The rod end of a small air cylinder needs a cover that also carries the cylinder and guides its rod. The datum is the rod's axis, and the plane where the barrel ends.

- Barrel: 33 mm register, 8.5 mm deep; 40 mm outside.
- Rod: 11.95 mm, in a pressed polymer bush of 14 mm outside and 20 mm length, with a flange of 16.5 x 1 mm on the outer side.
- Four M5 tie rods at ±18 mm both ways, with nuts on the outer side.
- Base plate: 52 mm below the axis. Two M5 screws come up through 5.5 mm holes at ±15 mm, and a 4 mm dowel between them stands 5 mm proud, all 8 mm beyond the barrel's end. The dowel sets the sideways place only; the barrel's length sets the other.
- Air behind the piston, up to 0.4 L/s, must pass freely.
- A jammed piston can load the tie rods with 1,080 N together.
- 60 a year.

Bearing seat, spigot and foot must agree, so they are one block, milled from 6061 plate. Spigot, bush seat and outline come from one set-up, which keeps the rod central in the barrel.

The body is 16 mm thick and 50 mm wide, and runs straight down to the base plate. The spigot, 32.94 x 8 mm, adds depth on the axis: the 14 mm seat is 24 mm long and holds the whole 20 mm bush.

Four 5 mm vents go through on an 11 mm radius. They fit between the bush's flange and the spigot's edge, with 1.5 mm of wall to the bush. Their 79 mm² passes 0.4 L/s at about 5 m/s.

Underneath are two M5 threads, 11 mm deep. The dowel enters a slot 4.03 mm wide and 6 mm long, which leaves about 1 mm each way along the stroke. The screws' 5.5 mm holes leave less: the cap can follow the barrel by 0.25 mm each way, so the barrel's length and the places of the holes must together keep within that.

CAD program (FreeCAD, mm):

```python
"""Small rear cap. z runs along the rod, outward from the barrel's end at z = 0; y is up."""

import math
import FreeCAD as App
import Part
from FreeCAD import Vector

BACK = Vector(0, 1, 0)
DOWN = Vector(0, 0, -1)
M5_D, M5_PITCH, M5_DRILL, M5_CLEAR = 5, 0.8, 4.2, 5.5
DOWEL_HOLE_DEPTH = 7
DOWEL_SLIP = 4.03
DOWEL_SLOT = 6
LEAD_IN = 0.5  # chamfer on seats, spigots and shaft ends
AXIS_H = 52
BORE = 32  # 0.80 mL a mm
CAP = 50
TIES = 36
FEET = 30
VENTS = [(-11, 0), (0, -11), (11, 0), (0, 11)]
VENT_D = 5
REAR_CAP_T = 16
CAP_R = 4
SPIGOT_L = 8
SPIGOT_PLAY = 0.06
REGISTER = 1
FOOT_TAP = 11
BUSH_D = 14


def drilled(body, places, d, depth, way=DOWN):
    """Cuts round holes that start at the places and run along way."""
    for place in places:
        body = body.cut(Part.makeCylinder(d / 2, depth, Vector(*place), way))
    return body


def seat(body, z, d, depth, way=DOWN):
    """Cuts a bore on the z axis that something is fitted into, with a lead-in."""
    body = drilled(body, [(0, 0, z)], d, depth, way)
    return body.cut(Part.makeCone(d / 2 + LEAD_IN, d / 2, LEAD_IN, Vector(0, 0, z), way))


def pilot_depth(pitch, depth):
    return round(depth + 2 * pitch, 1)


def tapped(body, places, depth, way=DOWN):
    """Cuts blind M5 threads, with the drilled hole beyond them."""
    body = drilled(body, places, M5_D, depth, way)
    return drilled(body, places, M5_DRILL, pilot_depth(M5_PITCH, depth), way)


def level(points, z):
    return [(x, y, z) for x, y in points]


def underside(points):
    """Places (x, z) on the face of a drive block that stands on the base plate."""
    return [(x, -AXIS_H, z) for x, z in points]


def cap_outline():
    x = CAP / 2
    c = x - CAP_R
    m = c + CAP_R * math.sqrt(0.5)
    return Part.Face(Part.Wire([
        Part.LineSegment(Vector(-x, -AXIS_H, 0), Vector(x, -AXIS_H, 0)).toShape(),
        Part.LineSegment(Vector(x, -AXIS_H, 0), Vector(x, c, 0)).toShape(),
        Part.Arc(Vector(x, c, 0), Vector(m, m, 0), Vector(c, x, 0)).toShape(),
        Part.LineSegment(Vector(c, x, 0), Vector(-c, x, 0)).toShape(),
        Part.Arc(Vector(-c, x, 0), Vector(-m, m, 0), Vector(-x, c, 0)).toShape(),
        Part.LineSegment(Vector(-x, c, 0), Vector(-x, -AXIS_H, 0)).toShape(),
    ]))


def tie_holes():
    return [(a * TIES / 2, b * TIES / 2) for a in (-1, 1) for b in (-1, 1)]


def cap_feet(z):
    """Screws under a cap."""
    return [(-FEET / 2, z), (FEET / 2, z)]


def dowel_slot():
    """Lines a rear cap up sideways, and leaves its place along the stroke to the barrel's length."""
    x, z = DOWEL_SLIP / 2, REAR_CAP_T / 2
    low, high = z - DOWEL_SLOT / 2, z + DOWEL_SLOT / 2
    a, b = Vector(-x, -AXIS_H, low + x), Vector(x, -AXIS_H, low + x)
    c, d = Vector(x, -AXIS_H, high - x), Vector(-x, -AXIS_H, high - x)
    return Part.Face(Part.Wire([
        Part.Arc(a, Vector(0, -AXIS_H, low), b).toShape(),
        Part.LineSegment(b, c).toShape(),
        Part.Arc(c, Vector(0, -AXIS_H, high), d).toShape(),
        Part.LineSegment(d, a).toShape(),
    ]))


d = BORE + REGISTER - SPIGOT_PLAY
cap = cap_outline().extrude(Vector(0, 0, REAR_CAP_T))
spigot = Part.makeCylinder(d / 2, SPIGOT_L - LEAD_IN, Vector(0, 0, LEAD_IN - SPIGOT_L))
spigot_end = Part.makeCone(d / 2 - LEAD_IN, d / 2, LEAD_IN, Vector(0, 0, -SPIGOT_L))
cap = cap.fuse(spigot.fuse(spigot_end)).removeSplitter()
cap = drilled(cap, level(tie_holes(), REAR_CAP_T), M5_CLEAR, REAR_CAP_T)
cap = drilled(cap, level(VENTS, REAR_CAP_T), VENT_D, REAR_CAP_T + SPIGOT_L)
cap = seat(cap, REAR_CAP_T, BUSH_D, REAR_CAP_T + SPIGOT_L)
cap = tapped(cap, underside(cap_feet(REAR_CAP_T / 2)), FOOT_TAP, BACK)
cap = cap.cut(dowel_slot().extrude(BACK * DOWEL_HOLE_DEPTH))

result = cap.removeSplitter()
Part.show(result)
```
